This is a long side member of a small rover's frame, under a deck 600 mm long; four cross members, 20 mm square, butt against its inner face at 10, 185, 448 and 590 mm from the front end, each with an M5 thread in the middle of its end. At each joint a cast corner bracket is bolted into the slots of both members, with an M5 in each, 13 mm from the corner. Wheel supports, motor supports and a switch mast bolt to the other faces with M5 and are moved between experiments. A wheel that drops off a kerb pushes up with 310 N, 80 mm outboard of the member's middle line, and the joints at 185 and 448 mm must carry the tilting moment; six members are needed a year, for dry outdoor use.

Equipment that moves calls for a slot on every face, so the member is stock 20 x 20 profile in 6063, sawn to 600 mm. Slot nuts then take an M5 anywhere, without drilling.

The joint lies 10 mm inboard of the middle line, so the kerb case gives up to 310 × 0.090 = 27.9 N m there. An M5 button-head screw in the cross member's end draws the joint shut. Its head, 9.5 across and 2.75 high, fits the slot's inner room, 11 wide behind the lips and 4.3 deep in the middle, and pulls on the lips.

The head is then out of reach, so a 4 mm hole is drilled right through the core at 185 and at 448 mm for the 3 mm key. Tightened to 3 N m, the screw pulls with about 3 kN. The profile's edges are rounded by 1 mm, so the lever is 9 mm and the screw alone holds 27 N m, just short of the kerb case. The corner bracket makes up the rest: its screw in the cross member, also tightened to 3 N m, grips by friction with about 0.15 × 3 kN = 450 N, 16 mm from the edge over which the joint tips, and adds 7 N m. Together they hold 34 N m, so the rover must not drive with a bracket missing or loose at 185 or 448 mm.

The part in build123d (millimetres):

```python
"""Side rail."""

from math import sqrt
from build123d import *

FRONT_X = 143
WHEELBASE = 305
REAR_X = FRONT_X + WHEELBASE
FRAME_L = 600
RAIL = 20
SLOT, SLOT_MOUTH, LIP, SLOT_ROOM, SLOT_DEPTH, RAIL_WEB, RAIL_BORE = 6.2, 7.8, 1.8, 11, 6.1, 1.5, 4.2
CROSS_X = (RAIL / 2, 185, REAR_X, FRAME_L - RAIL / 2)  # all four cross members; the inner two have end screws
END_SCREW_X = CROSS_X[1:3]
KEY_HOLE = 4
CUT = Mode.SUBTRACT


def rail_section():
    half, slant = RAIL / 2, RAIL_WEB / sqrt(2)
    floor = half - SLOT_DEPTH
    flank = [(SLOT_MOUTH / 2, half), (SLOT / 2, half - (SLOT_MOUTH - SLOT) / 2), (SLOT / 2, half - LIP),
             (SLOT_ROOM / 2, half - LIP), (SLOT_ROOM / 2, SLOT_ROOM / 2 + slant), (floor - slant, floor)]
    with BuildSketch() as section:
        RectangleRounded(RAIL, RAIL, 1)
        with PolarLocations(0, 4):
            Polygon(*flank[::-1], *[(-x, y) for x, y in flank], align=None, mode=CUT)
        Circle(RAIL_BORE / 2, mode=CUT)
    return section.sketch


with BuildPart() as rail:
    extrude(rail_section(), amount=FRAME_L)
    with BuildSketch(Plane.YZ):
        with Locations(*[(0, x) for x in END_SCREW_X]):
            Circle(KEY_HOLE / 2)  # in the slot's floor, for the end screw's key
    extrude(amount=RAIL, both=True, mode=CUT)

result = rail.part
```
